At each end of a motor tooth the wire turns round and crosses to the other side. This part guides it there and keeps it off the steel. Datum: core end face, motor axis, tooth centreline.

- Tooth 5.8 mm wide, from 21.5 to 35.2 mm off the axis. The core has a 1.6 mm hole at 36.6.
- Slot films lie on the flanks and stand 2.5 mm beyond the core.
- Coil: 44 turns of 0.88 mm wire, pulled tight. Two layers deep near the bore, 7.46 mm high there; four deep near the yoke, 9.3 mm high. It must not slip off either way.
- At the rear end a circuit board rests 10.5 mm above the core, with a 1.7 mm hole at 36.05.
- Rotor radius 19.5; housing radius 39.5; the next tooth at 30°.
- Up to 120 °C, then potted in epoxy.
- 288,000 a year, one design for both ends.

Heat and a tight winding rule out soft plastics, so this is glass-filled PPS. Moulding suits 288,000 a year, with the die parting at the face that lies on the core.

The wire runs over a saddle with a 2.9 mm round top, half the tooth's width, so it leaves the flank without a corner. The saddle's sides go straight up for 2.75 mm before the curve begins, which gives the slot films a surface to lap.

Two walls keep the coil in. The inner one is 7.5 mm high, just above the two layers there, and its face at 20.3 mm stays 0.8 mm clear of the rotor. The outer one is 10.5 mm high, above all four layers, and its top carries the board.

A tapered peg, 1.5 mm at its root, enters the core's hole, and a 1.2 mm peg on the outer wall locates the board. A pocket in the saddle from the core's side, 3.3 × 10.6 mm and 3.5 mm deep, avoids a thick lump that would sink. The round top stays whole and at least 1.1 mm thick. A window right through would take away its middle 3.3 mm, and the tight wire would bend by about 34° over each of two sharp edges, which can cut its enamel. The walls and the pocket have 0.8° of draft.

CAD program (build123d, mm):

```python
"""Tooth insulator."""

import functools
import math
from build123d import *

NOSE_R = 0.4
YOKE_Y = 35.2
TOOTH_W = 5.8
PEG_Y = 36.6
LINER_T = 0.25
LINER_LAP = 2.5
POCKET_W, POCKET_L, POCKET_H, PEG_D, PEG_L, FOOT_T, FOOT_Y = 3.3, 10.6, 3.5, 1.5, 2, 1.2, 38.4
OUTER_WALL, INNER_WALL, WALL_DRAFT = (YOKE_Y, 1.7, 16.6, 10.5), (20.3, 1.15, 5.6, 7.5), 0.8  # inner face, thickness, width, height
BOARD_PEG_Y, BOARD_PEG_D = 36.05, 1.2
UP, DOWN = (Align.CENTER, Align.CENTER, Align.MIN), (Align.CENTER, Align.CENTER, Align.MAX)


def lean(depth, degrees):
    return abs(depth) * math.tan(math.radians(degrees))


def inset(corners, by):
    """An anticlockwise list of corners (x, y, radius) with every side moved inward."""
    moved = []
    for before, (x, y, r), after in zip(corners[-1:] + corners, corners, corners[1:] + corners[:1]):
        a, b = Vector(x - before[0], y - before[1]).normalized(), Vector(after[0] - x, after[1] - y).normalized()
        shift = Vector(-a.Y - b.Y, a.X + b.X) * (by / (1 + a.dot(b)))
        moved.append((x + shift.X, y + shift.Y, r and max(r - math.copysign(1, a.cross(b).Z) * by, NOSE_R)))
    return moved


def bends(corners):
    """For each corner (x, y) or (x, y, radius): its point, or the start, middle and end of its arc."""
    found = []
    for before, (x, y, *r), after in zip(corners[-1:] + corners, corners, corners[1:] + corners[:1]):
        tip, r = Vector(x, y), sum(r)
        a, b = (Vector(*before[:2]) - tip).normalized(), (Vector(*after[:2]) - tip).normalized()
        half = math.radians(a.get_angle(b)) / 2
        found.append((tip + a * (r / math.tan(half)), tip + (a + b).normalized() * (r / math.sin(half) - r), tip + b * (r / math.tan(half))) if r else (tip,))
    return found


def outline(corners, z=0):
    """The face inside a list of corners, at height z and looking up."""
    found, edges = bends(corners), []
    for bend, following in zip(found, found[1:] + found[:1]):
        edges += [Edge.make_three_point_arc(*bend)] if len(bend) == 3 else []
        edges.append(Edge.make_line(bend[-1], following[0]))
    face = Face(Wire(edges)).moved(Pos(0, 0, z))
    return face if face.normal_at().Z > 0 else -face


def oblong(x0, x1, y0, y1, r=0):
    return [(x0, y0, r), (x1, y0, r), (x1, y1, r), (x0, y1, r)]


def drafted(corners, z0, z1, degrees):
    """The two ends of a loft that narrows from z0 to z1."""
    return [outline(corners, z0), outline(inset(corners, lean(z1 - z0, degrees)), z1)]


def saddle(r, rise, y0):
    """The end of a coil or of its former, as a face across the tooth at y0."""
    ends = [(-r, y0, 0), (-r, y0, rise), (0, y0, rise + r), (r, y0, rise), (r, y0, 0)]
    return Face(Wire([Edge.make_line(*ends[:2]), Edge.make_three_point_arc(*ends[1:4]), Edge.make_line(*ends[3:]), Edge.make_line(ends[-1], ends[0])]))


@functools.cache
def insulator_body():
    """It continues the tooth and the yoke, so that the liners lie on it."""
    with BuildPart() as body:
        for y, t, w, h in (OUTER_WALL, INNER_WALL):
            loft(drafted(oblong(-w / 2, w / 2, y, y + t), 0, h, WALL_DRAFT), ruled=True)
        extrude(saddle(TOOTH_W / 2, LINER_LAP + LINER_T, INNER_WALL[0] + INNER_WALL[1] / 2), OUTER_WALL[0] - INNER_WALL[0], dir=(0, 1, 0))
        loft(drafted(oblong(-OUTER_WALL[2] / 2 + 1, OUTER_WALL[2] / 2 - 1, BOARD_PEG_Y, FOOT_Y), 0, FOOT_T, WALL_DRAFT), ruled=True)
    return body.part


POCKET_Y = (INNER_WALL[0] + INNER_WALL[1] + OUTER_WALL[0]) / 2

with BuildPart() as insulator:
    add(insulator_body())
    pocket = oblong(-POCKET_W / 2, POCKET_W / 2, POCKET_Y - POCKET_L / 2, POCKET_Y + POCKET_L / 2, 0.8)
    loft(drafted(pocket, 0, POCKET_H, WALL_DRAFT), ruled=True, mode=Mode.SUBTRACT)  # blind, so that the wire runs over a whole round top
    with Locations((0, PEG_Y)):
        Cone(PEG_D / 2 - 0.1, PEG_D / 2, PEG_L, align=DOWN)
    with Locations((0, BOARD_PEG_Y, OUTER_WALL[3])):
        Cone(BOARD_PEG_D / 2, BOARD_PEG_D / 2 - 0.1, PEG_L, align=UP)

result = insulator.part
```
